This gear passes a stepper motor's torque into the feed train of a tape feeder. All lengths start at the free end of the motor's shaft. The shaft is 4 mm in diameter, and over its last 2.6 mm it has a flat 1.5 mm from the axis. Its other end can be reached from the far side of the motor. The wheel to be driven has 40 teeth of module 0.5 and 20° pressure angle, in nitrided steel. Its axis is 15 mm away, and its teeth lie between 0 and 1.2 mm. The plate that carries the motor begins at 2.8 mm. The motor holds with 20 N·mm and runs at up to 450 rpm, stopping and starting at every step of the tape, in both directions. The wheel's teeth are cut 0.03 mm thin; about 0.06 mm of play in the mesh is wanted. The gears are lightly greased and work at 15 to 35 °C. We need 4,000 a year.

The centre distance fixes the teeth: 2 x 15 / 0.5 - 40 = 20. They are cut 0.03 mm thin, as the wheel's are, which gives the 0.06 mm of play.

At the pitch radius of 5 mm the motor's 20 N·mm makes 4 N. That is little for a steel tooth, so wear from constant starting decides the material: 42CrMo4, hobbed and nitrided.

The wheel covers only 1.2 mm, but the pinion is 2.6 mm long. It uses the whole flat of the shaft for its grip and still ends 0.2 mm before the plate. The teeth run the full length, so the hob passes straight through and no separate hub is needed.

The bore is 3.98 mm, a firm press on the shaft, and its flat carries the torque. It is wire-cut last, so nitriding cannot change the fit. The 0.02 mm of interference makes up to 0.02 / 4 x 210,000 x (1 - (4 / 8.75)²) / 2 = 415 MPa; over 33 mm², with friction of 0.12, that takes up to 1.6 kN to push on. The shaft's other end must stand on an anvil meanwhile, or the motor's bearings take that force. Between bore and tooth roots 2.4 mm of steel remains.

CAD program (OpenSCAD, mm):

```openscad
// Motor pinion; z = 0 is the free end of the motor's shaft.
// BACK, FACE, WEB and GEAR_PLATE_W are levels from the feeder's back, where the shaft's free end lies at REAR_GEARS.

$fn = 96;

BACK = 2;  // the tape runs in front of this level
TAPE = 8;
LANE = TAPE + 0.5;  // tape track 8.5
FACE = BACK + LANE;
WEB = FACE - 2;  // the motor's side of the plate that carries it
PRESS = 0.02;
END_PLAY = 0.1;
MODULE = 0.5;
BACKLASH = 0.03;
MOTOR_PINION = 20;
REAR_GEARS = 4.7;
GEAR_PLATE_T = 1;
GEAR_PLATE_W = WEB - GEAR_PLATE_T;
PINION_L = GEAR_PLATE_W - END_PLAY - REAR_GEARS;
MOTOR_PINION_L = PINION_L - END_PLAY;
MOTOR_SHAFT_D = 4;
MOTOR_FLAT = 1.5;
eps = 0.01;

function polar(r, angle) = r * [cos(angle), sin(angle)];

// Points of the arc from a through b to c, without c itself.
function arc(a, b, c, steps) =
    let (
        u = b - a,
        v = c - a,
        centre = a + [v.y * (u * u) - u.y * (v * v), u.x * (v * v) - v.x * (u * u)] / (2 * cross(u, v)),
        sweep = 2 * atan2(cross(u, c - b), u * (c - b)),
        p = a - centre
    )
    [for (i = [0 : steps - 1])
        let (t = sweep * i / steps)
        centre + [p.x * cos(t) - p.y * sin(t), p.x * sin(t) + p.y * cos(t)]];

function involute(angle) = tan(angle) * 180 / PI - angle;

// Involute teeth of 20 degrees, the first on +x, each thinner by backlash; the gaps have round bottoms.
module gear(module_size, teeth, backlash = 0) {
    pitch = module_size * teeth / 2;
    base = pitch * cos(20);
    tip = pitch + module_size;
    root = pitch - 1.25 * module_size;
    start = max(base, pitch - 0.9 * module_size);
    middle = (start + tip) / 2;

    function half(r) =
        (PI * module_size / 2 - backlash) / (2 * pitch) * 180 / PI
        + involute(20) - involute(acos(base / r));

    polygon([
        for (k = [0 : teeth - 1])
            let (at = 360 * k / teeth)
            each concat(
                arc(polar(start, at - half(start)), polar(middle, at - half(middle)), polar(tip, at - half(tip)), 6),
                arc(polar(tip, at - half(tip)), polar(tip, at), polar(tip, at + half(tip)), 4),
                arc(polar(tip, at + half(tip)), polar(middle, at + half(middle)), polar(start, at + half(start)), 6),
                arc(polar(start, at + half(start)), polar(root, at + 180 / teeth), polar(start, at + 360 / teeth - half(start)), 16)
            )
    ]);
}

// A round with a driving flat on its -x side, so far from the axis.
module flatted(d, flat) {
    intersection() {
        circle(d = d);
        translate([-flat, -d])
            square([flat + d, 2 * d]);
    }
}

difference() {
    linear_extrude(MOTOR_PINION_L)
        gear(MODULE, MOTOR_PINION, BACKLASH);
    translate([0, 0, -eps])
        linear_extrude(MOTOR_PINION_L + 2 * eps)
            flatted(MOTOR_SHAFT_D - PRESS, MOTOR_FLAT);
}
```
